During launch a 17 kg client satellite rides on the front wall of a larger one, and this piece is its seat. Datum: the wall's face and the capture axis. A 200 mm spigot stands 6 mm out of the wall to centre the piece; the wall can take M5 threads. The client brings a 45° cone that narrows from 316 to 292 mm, then a hollow nose 13 mm long and 291.4 mm across, bevelled to 287.4 mm at its tip, where it is 260 mm wide inside. Seated, the cone's small end lies 20 mm from the wall. The client may arrive 10 mm off centre. Four latches, 90° apart, stand 6 mm off the wall inside a 125 mm radius, each held by two M4 screws 116 mm out and 33 mm to either side; their leads enter the wall at 127 mm. Together they clamp with 7,000 N, and launch adds 1,830 N in any direction. Two a year.

One ring does three jobs: a 6 mm floor carries the latches, a wall 12 mm thick rises from it, and a 45° cup in the wall's rim takes the cone. The clamping force then runs from latch to floor to cup inside one piece.

The cup sets the height. It is 9 mm deep, so its mouth is 310 mm wide and catches the 287.4 mm nose from 11 mm off centre. Its lower edge must lie 20 mm from the wall, which makes the ring 29 mm high. Below the cup the 292 mm bore leaves the nose 0.3 mm all round, and the nose ends 1 mm off the floor. Clamped with 7,000 N, the cone presses on the cup with less than 1 MPa.

The floor centres on the spigot with a 200.1 mm bore and is held by eight M5 screws on a 236 mm circle. Four 16 mm holes pass the leads.

I choose 7075, because the latch screws hold in only 5 mm of thread. The ring is too large for our lathe, so it is milled from plate. The underside, which sits on the wall, is faced flat first; all the rest is cut from above in a second set-up, and a chamfer mill cuts the cup.

CAD program (CadQuery, mm):

```python
"""Separation ring."""

import cadquery as cq

CLEAR = {3: 3.4, 4: 4.5, 5: 5.5, 6: 6.6, 8: 9, 10: 11}

PILOT_D = 200
RING_D, RING_BORE, RING_FLOOR, RING_H, RING_EDGE, CUP = 316, 292, 6, 29, 1, 9
LATCH_SCREWS, LATCH_WAY, LATCH_WAY_D = [(116, -33), (116, 33)], (127, 0), 16


def make_separation_ring():
    r = PILOT_D / 2 + 0.05
    piece = (
        cq.Workplane("XZ")
        .polyline([
            (r, 0),
            (RING_D / 2, 0),
            (RING_D / 2, RING_H - RING_EDGE),
            (RING_D / 2 - RING_EDGE, RING_H),
            (RING_BORE / 2 + CUP, RING_H),
            (RING_BORE / 2, RING_H - CUP),
            (RING_BORE / 2, RING_FLOOR),
            (r, RING_FLOOR),
        ])
        .close()
        .revolve(360, (0, 0), (0, 1))
    )

    ring_holes = cq.Workplane("XY").polarArray(118, 22.5, 360, 8).circle(CLEAR[5] / 2).extrude(RING_FLOOR)

    # Threads stand at their major diameter.
    quarters = [p for x, y in LATCH_SCREWS for p in ((x, y), (-y, x), (-x, -y), (y, -x))]
    latch_holes = cq.Workplane("XY").pushPoints(quarters).circle(4 / 2).extrude(RING_FLOOR)

    latch_ways = cq.Workplane("XY").polarArray(LATCH_WAY[0], 0, 360, 4).circle(LATCH_WAY_D / 2).extrude(RING_FLOOR)

    return piece.cut(ring_holes).cut(latch_holes).cut(latch_ways)


result = make_separation_ring()
```
